This plate joins a plastic pin carrier to the two belts of an indexing conveyor. 880 a year.

Datum is the plate's middle, x along the travel and y across it. Below, each belt has a cleat 12 mm long and 44 mm wide, centred at y = ±57, with an M5 insert 6 mm deep at y = ±72. Above sits the carrier, 64 x 204 mm, whose four M5 screws come through at x = ±19, y = ±90 and reach 5 mm below it. It must lie flat.

Three steel pins with 20 mm square ends stand directly on the plate at y = 0 and ±52. The gripper may press one down with 80 N. Side guides 230 mm apart keep the row straight.

An inductive switch for all metals, with 3 mm range on aluminium as on steel, set flush in one guide, ends each step. It must change state when the plate's middle is still 27.5 mm short of it.

The switch decides the material: it has to sense this plate beside a plastic carrier, so the plate is metal. I mill it from 6061 flat bar and anodise it.

It is 228 mm long, which leaves 1 mm to each guide and brings its end within the switch's range. Its width is 55 mm, so the leading edge reaches the switch when the middle is still 27.5 mm short of it.

Thickness follows from the carrier's screws, which reach 5 mm: a 5 mm plate gives them thread over its full depth. Between the cleats the plate spans 70 mm. Pressed with 80 N in the middle it sees 80 x 70 / 4 / 229 = 6 MPa, which is little for this alloy.

The two belt screws at y = ±72 are countersunk from above. The carrier then lies flat on them, and their heads stay clear of the outer pins' feet, which end at y = 62.

The part in CadQuery (millimetres):

```python
"""Carrier plate."""

import cadquery as cq

BOTH = (1, -1)
CLEAR = {3: 3.4, 4: 4.5, 5: 5.5, 6: 6.6, 8: 9, 10: 11}
SUNK_HEAD = 2.24  # ISO 10642, times the diameter
CARRIER_PLATE = (55, 228, 5)
CARRIER_SCREW, CLEAT_SCREW_Y = (19, 90), 72

plate = (
    cq.Workplane("XY")
    .box(*CARRIER_PLATE, centered=(True, True, False))
    .edges("|Z")
    .fillet(2)
    .faces(">Z")
    .workplane(origin=(0, 0, 0))
    .rarray(2 * CARRIER_SCREW[0], 2 * CARRIER_SCREW[1], 2, 2)
    .hole(5)
    .faces(">Z")
    .workplane(origin=(0, 0, 0))
    .pushPoints([(0, s * CLEAT_SCREW_Y) for s in BOTH])
    .cskHole(CLEAR[5], SUNK_HEAD * 5, 90)
)

result = plate
```
